The stem joins a damper's rod to its upper eye, and passes the suspension load into the upper spring seat. Datum is the stem's lower face.

- **Rod:** comes up from below with an M12 × 1.25 thread, 13 mm into the stem. A locknut tightens against the lower face at 40 Nm.
- **Spring seat:** a steel dish, 43.6 mm across inside, with a 1.5 mm corner radius and a 22 mm hole in its floor. Its floor lies at datum. The stem must centre it and press on it near its wall.
- **Eye:** a steel tube, 28 mm across and 35 mm long, lying crosswise, with its axis 36.9 mm above datum.

At full bump 5,700 N runs from the eye to the dish. Expect mud and salt. Quantity: 60,000 a year.

The load arrives at a narrow eye and must leave near the wall of a wide dish, so the stem is a neck on a flange. Turning it from 43 mm bar would waste most of the steel; I upset the flange on 18 mm C10C, which also welds well.

The flange is 43 mm across, 0.3 mm clear of the dish all round, and its 2 mm edge radius clears the dish's corner. It is 4.5 mm thick. Where the 3 mm blend to the neck ends, at 12 mm radius, bending gives 5,700 × 7.5 / (2π × 12) × 6 / 4.5² = 170 MPa, which the cold-worked steel bears.

The neck ends 22.9 mm above datum, where the eye's tube begins, and is welded to it. Its hole is drilled 17.5 mm deep and threaded for 15 mm, which takes the rod's 13 mm with room to spare and leaves a 3 mm wall. Stem and eye are zinc plated together.

The model, in FreeCAD:

```python
"""Eye stem."""

import FreeCAD as App
import Part
from FreeCAD import Vector

EYE_TO_EYE = 382
ROD_EYE_D = 28
STEM_D, STEM_FLANGE_D, STEM_FLANGE_T, STEM_BLEND, STEM_EDGE, HEADED_R = 18, 43, 4.5, 3, 2, 0.5
TAP_DEPTH = 15
TAP_DRILL = 10.8
DRILL_DEPTH = 17.5
SEAT_AT = 91
WIRE_D, FOOT_D, COIL_D, HEAD_D = 10, 58, 67, 62  # the spring's wire and mean diameters: both end turns are drawn in
END_PITCH, OPEN_PITCH, MIDDLE_PITCH, CLOSE_PITCH = 10.2, 37, 26, 17  # as fitted
COILS = [(1, FOOT_D, END_PITCH), (0.5, (FOOT_D + COIL_D) / 2, OPEN_PITCH), (3.75, COIL_D, OPEN_PITCH), (1, COIL_D, MIDDLE_PITCH),
         (3, COIL_D, CLOSE_PITCH), (0.5, (COIL_D + HEAD_D) / 2, CLOSE_PITCH), (1, HEAD_D, END_PITCH)]  # turns, from the spring's lower end up
TIP_T = 3
SPRING_BEDDING = 0.04
RETAINER_T = 3
DISH_DEPTH = 8
ROD_D = 12
TIP_SINK = WIRE_D / 2 - TIP_T
SPRING_L = sum(turns * pitch for turns, _, pitch in COILS) - 2 * TIP_SINK
RETAINER_AT = SEAT_AT + SPRING_L - SPRING_BEDDING - DISH_DEPTH
STEM_AT = RETAINER_AT + RETAINER_T
STEM_L = EYE_TO_EYE - ROD_EYE_D / 2 - STEM_AT


def circles(shape, d, z):
    """The circular edges of diameter d at height z."""
    return [e for e in shape.Edges
            if isinstance(e.Curve, Part.Circle)
            and abs(e.Curve.Radius - d / 2) < 1e-4
            and abs(e.Curve.Center.z - z) < 1e-4]


# From the lower face up: the flange that lies in the spring seat's dish, and the neck that carries the eye.
flange = Part.makeCylinder(STEM_FLANGE_D / 2, STEM_FLANGE_T)
neck = Part.makeCylinder(STEM_D / 2, STEM_L - STEM_FLANGE_T, Vector(0, 0, STEM_FLANGE_T))
stem = flange.fuse(neck).removeSplitter()
stem = stem.makeFillet(STEM_BLEND, circles(stem, STEM_D, STEM_FLANGE_T))
stem = stem.makeFillet(STEM_EDGE, circles(stem, STEM_FLANGE_D, 0) + circles(stem, STEM_FLANGE_D, STEM_FLANGE_T))
stem = stem.makeFillet(HEADED_R, circles(stem, STEM_D, STEM_L))

stem = stem.cut(Part.makeCylinder(ROD_D / 2, TAP_DEPTH))
result = stem.cut(Part.makeCylinder(TAP_DRILL / 2, DRILL_DEPTH))
Part.show(result)
```
